A drone weighs its spray tank on three load cells. This foot carries the tank's rear on one of them.

Datum: the middle of the cell's base, on top of a cross beam; x toward the nose, y across the aircraft, z up.
- Cell: 16 mm wide along x, 72 mm long, with a raised pad, 34 mm long and 14 mm wide, at z = 14. Its end screws are at y = ±30.
- A 6 mm ball-lock pin with 30 mm of grip passes along x through the cell at z = 9.
- Tank: HDPE, 3.5 mm wall. Its underside is at z = 25 at y = 0 and rises 1.5° to each side.
- Load: 400 N down at full lift; the pin holds the tank against bouncing.
- Nothing but the pad and the pin may touch the cell, or the reading is false.
- Pesticide and washing; the joint to the tank must not leak.
- 20,000 a year.

A screw through the tank would be a leak, so the foot is welded on, and that calls for the tank's own material, HDPE. It is moulded with a 3.5 mm sole, as thick as the wall, that follows its shallow V. The sole is 236 mm long, because a 3.5 mm wall would dent if 400 N came in over the cell alone.

Under it, five ribs stand on the cell's pad. They touch it over some 200 mm², about 2 MPa, low enough for HDPE to bear. Two cheeks straddle the cell with 1.4 mm free on each side. Each tapers to 5.3 mm at the pin, which puts their outer faces 29.4 mm apart there to suit the pin's 30 mm grip, and a 6.2 mm hole takes it. The cheeks run on as beams to both ends of the sole, getting shallower as the load falls, with cross ribs between that stay clear of the cell's screws.

The model, in build123d:

```python
"""Rear foot."""

import math
from build123d import *

X = Vector(1, 0, 0)
Z = Vector(0, 0, 1)
CUT, KEEP = Mode.SUBTRACT, Mode.INTERSECT
SIDES = (1, -1)
PITCH = {3: 0.5, 4: 0.7, 5: 0.8, 6: 1, 8: 1.25, 10: 1.5}  # ISO 261 coarse
DRAFT = 1


def tan(angle):
    return math.tan(math.radians(angle))


def box(x0, x1, y0, y1):
    return [(x0, y0), (x1, y0), (x1, y1), (x0, y1)]


FRAME_Z = 507  # middle of the side rails
RAIL_X = 185
RAIL_H = 60
RAIL_TOP, RAIL_BOTTOM = FRAME_Z + RAIL_H / 2, FRAME_Z - RAIL_H / 2
BEAM_Y = 335
CELL_Y = 0
CELL_W = 16
CELL_H = 14
CELL_SCREW = 30
LOCK_D, LOCK_Z, CHEEK_IN, CHEEK_T = 6, 9, CELL_W / 2 + 1.2, 5.7  # ball-lock pins, and the cheeks of the tank's feet
TANK_WALL = 3.5
TANK_SHOULDER = 556
TANK_STEP = RAIL_BOTTOM + 25
TANK_DRAFT = 1.5


def sketch(points, r=0, grow=0):
    """A polygon with corners of radius r, or of a point's third number, offset outward by grow."""
    spots = [Vector(p[0], p[1]) for p in points]
    sense = math.copysign(1, sum(a.cross(b).Z for a, b in zip(spots, spots[1:] + spots[:1])))
    corners = []
    for k, spot in enumerate(spots):
        come, go = (spot - spots[k - 1]).normalized(), (spots[(k + 1) % len(spots)] - spot).normalized()
        spot += (come + go).cross(Z) * (sense * grow / (1 + come.dot(go)))
        radius = points[k][2] if len(points[k]) > 2 else r
        if radius:
            bend = math.atan2(come.cross(go).Z, come.dot(go))
            radius = max(radius + grow * sense * math.copysign(1, bend), 0.2)
            reach = radius * math.tan(abs(bend) / 2)
            corners.append([spot - come * reach, spot + (go - come).normalized() * (math.hypot(radius, reach) - radius), spot + go * reach])
        else:
            corners.append([spot])
    edges = []
    for corner, following in zip(corners, corners[1:] + corners[:1]):
        if len(corner) == 3:
            edges.append(Edge.make_three_point_arc(*corner))
        if (following[0] - corner[-1]).length > 1e-5:
            edges.append(Edge.make_line(corner[-1], following[0]))
    return Face(Wire(edges))


def pad(points, z0, z1, draft=0, r=0, grow=0, on=Plane.XY, mode=Mode.ADD):
    """Extrudes an outline from z0 to z1; with draft it narrows on the way."""
    start = on.offset(z0) * sketch(points, r, grow)
    if not draft:
        return extrude(start, z1 - z0, dir=on.z_dir, mode=mode)
    return loft([start, on.offset(z1) * sketch(points, r, grow - abs(z1 - z0) * tan(draft))], ruled=True, mode=mode)


def turned(profile, at=(0, 0, 0), along=Z, r=0, grow=0, mode=Mode.ADD):
    """Revolves a profile of (radius, height)."""
    return revolve(Plane(at, z_dir=along) * (Plane.XZ * sketch(profile, r, grow)), Axis(at, along), mode=mode)


def peg(at, along, d, length, draft=0, mode=Mode.ADD):
    """A round boss or core pin that narrows from d."""
    return turned([(0, 0), (d / 2, 0), (d / 2 - length * tan(draft), length), (0, length)], at, along, mode=mode)


def hole(at, along, d, depth, tap=False, pitch=None, ream=False):
    """A drilled hole. A tapped one is drawn at its major diameter."""
    return {"at": Vector(at), "along": Vector(along), "d": d, "depth": depth, "pitch": (pitch or PITCH[d]) if tap else 0, "ream": ream}


def drill(holes):
    for h in holes:
        peg(h["at"] - h["along"], h["along"], h["d"], h["depth"] + 1, mode=CUT)


CELLS = [Pos(s * RAIL_X, CELL_Y, RAIL_TOP) * Rot(0, 0, 90 - 90 * s) for s in SIDES] + [Pos(0, BEAM_Y, RAIL_BOTTOM) * Rot(0, 0, -90)]
FOOT_HOLES = [hole((CHEEK_IN + CHEEK_T, 0, LOCK_Z), -X, LOCK_D + 0.2, 2 * (CHEEK_IN + CHEEK_T))]
FEET = {"side": (-38, 16, 64, 0), "rear": (-16, 26, 118, 2)}  # both edges and half length of the sole, and its load cell


def over_foot(kind, drop=0, mode=CUT):
    """What lies above the tank's wall, or drop under it, seen from a load cell."""
    ridge = (TANK_SHOULDER - RAIL_X * tan(TANK_DRAFT) if kind == "side" else TANK_STEP) - drop
    section = [(0, ridge), (400, ridge + 400 * tan(TANK_DRAFT)), (400, ridge + 80), (-400, ridge + 80), (-400, ridge + 400 * tan(TANK_DRAFT))]
    return pad(section, -600, 600, on=Plane(CELLS[FEET[kind][3]].inverse() * Plane.XZ.location), mode=mode)


def foot_moulding(kind):
    """A ribbed sole, welded to the tank, spreads the load to its upright walls; two cheeks straddle the load cell."""
    x0, x1, half, _ = FEET[kind]
    top = TANK_SHOULDER - RAIL_TOP if kind == "side" else TANK_STEP - RAIL_BOTTOM
    with BuildPart() as ribs:
        for s in SIDES:
            pad(box(s * CHEEK_IN, s * (CHEEK_IN + CHEEK_T), 2 - half, half - 2), top + 4, 1.5, 0.6)
            for y in range(CELL_SCREW + 14, half, 14 if kind == "side" else 30):
                pad(box(x0 + 1.5, x1 - 1.5, s * y - 1.4, s * y + 1.4), top + 4, CELL_H - 3, 0.6)
        pad([(-18, 1.5), (18, 1.5), (half, top - 7), (half, top + 4), (-half, top + 4), (-half, top - 7)], -60, 60, on=Plane.YZ, mode=KEEP)
    with BuildPart() as foot:
        pad(box(x0, x1, -half, half), top + 4, 0, DRAFT, 2)
        over_foot(kind, TANK_WALL, KEEP)
        add(ribs.part)
        for y in (-14, -7, 0, 7, 14):  # these stand on the cell
            pad(box(x0 + 1.5, x1 - 1.5, y - 1.6, y + 1.6), top + 4, CELL_H, 0.6)
        over_foot(kind)
    return foot.part


kind = "rear"

with BuildPart() as foot:
    add(foot_moulding(kind))
    drill(FOOT_HOLES)

result = foot.part
```
